- Inside each corner box of a stone router, folded way-cover bellows pile up when the gantry comes near. This part keeps them from sagging.
- The box is 1.5 mm sheet, 295 long and open below. Datum: inside face of its inner side wall, underside of its top.
- The wall has two 4.5 mm holes, 190 apart, centred along the box and 81.5 below the datum. Screws can only be turned from outside.
- Fully folded, the bellows' inner pleats hang to about 28 below the datum.
- A clamping frame takes the last 10 mm at the box's closed end.
- Load: less than one bellows' weight, 20 N.
- Wet and gritty. Needed: 480 a year.

A shelf on one wall is enough for 20 N. It is an angle folded from 4 mm S235, with a 60 mm shelf and a 68 mm leg, laser cut and zinc plated against the wet.

The shelf's top lies 27.5 mm below the box's top, so the pleats settle on it as they fold to their full depth and pass freely while stretched. At 230 mm it supports most of the pile that lies in the box and stops about 30 mm short of each end, clear of the clamping frame.

The shelf's upper edges have a 2 mm radius, at both ends and along the front. Pleats that arrive already folded hang about 0.5 mm below its top, so they would catch on a square end and fray; the radius reaches 2 mm down, and they ride up it. It is ground on the flat blank, before folding and plating, in one straight pass along each edge, so at the ends it runs on over the bend and down the back of the leg.

Thickness comes from the fixing, not the load. With no room for a spanner inside, the leg itself is tapped M4; 4 mm gives nearly six turns. A 6 mm screw through the 1.5 mm wall fills the thread and projects only 0.5 mm.

The model, in OpenSCAD:

```openscad
// Bellows rest. Carries the folded bellows inside a corner box.
//
// The origin is at one end of the box, 138.5 from the inside face of its inner side wall and 25.5 below the underside of its top.
// x points away from that wall, y along the box and z up.

$fn = 96;
eps = 0.01;

COVER_T = 1.5;

function row(count, pitch, centre = 0) = [for (i = [0 : count - 1]) centre + (i - (count - 1) / 2) * pitch];
function about(size, centre = 0) = [centre - size / 2, centre + size / 2];

CORNER_X = -140;
CORNER_L = 295;
REST_HOLES = [for (y = row(2, 190, CORNER_L / 2)) [CORNER_X, y, -56]];
REST_T = 4;
REST_Z = -2;

wall = CORNER_X + COVER_T;
span = about(230, CORNER_L / 2);
front = wall + 60;
foot = -70;
round_r = 2;

// Extrudes an (x, z) profile along y.
module prism(span) {
    translate([0, span[1], 0])
        rotate([90, 0, 0])
            linear_extrude(span[1] - span[0])
                children();
}

// The area under the shelf and in front of the leg, moved in from the outer skin.
// The outside of the bend has a radius of two thicknesses, the inside of one.
module within(inset, over = 0) {
    hull() {
        translate([wall + 2 * REST_T, REST_Z - 2 * REST_T])
            circle(2 * REST_T - inset);
        polygon([
            [front + over, REST_Z - inset],
            [front + over, foot - over],
            [wall + inset, foot - over]
        ]);
    }
}

// A solid block with the rounding of both ends along its outer skin.
module block() {
    steps = $fn / 4;
    hull()
        for (i = [0 : steps]) {
            a = 90 * i / steps;
            shorter = round_r * (1 - sin(a));
            prism([span[0] + shorter, span[1] - shorter])
                within(round_r * (1 - cos(a)));
        }
}

difference() {
    // The pleats ride up the shelf's rounded ends and front; the ends' rounding follows the bend and runs down the leg
    block();

    prism([span[0] - 1, span[1] + 1])
        within(REST_T, 1);

    prism([span[0] - 1, span[1] + 1])
        translate([front - round_r, REST_Z - round_r])
            difference() {
                square(round_r + 1);
                circle(round_r);
            }

    for (p = REST_HOLES)
        translate(p + [COVER_T - eps, 0, 0])
            rotate([0, 90, 0])
                cylinder(d = 4, h = REST_T + 2 * eps);
}
```
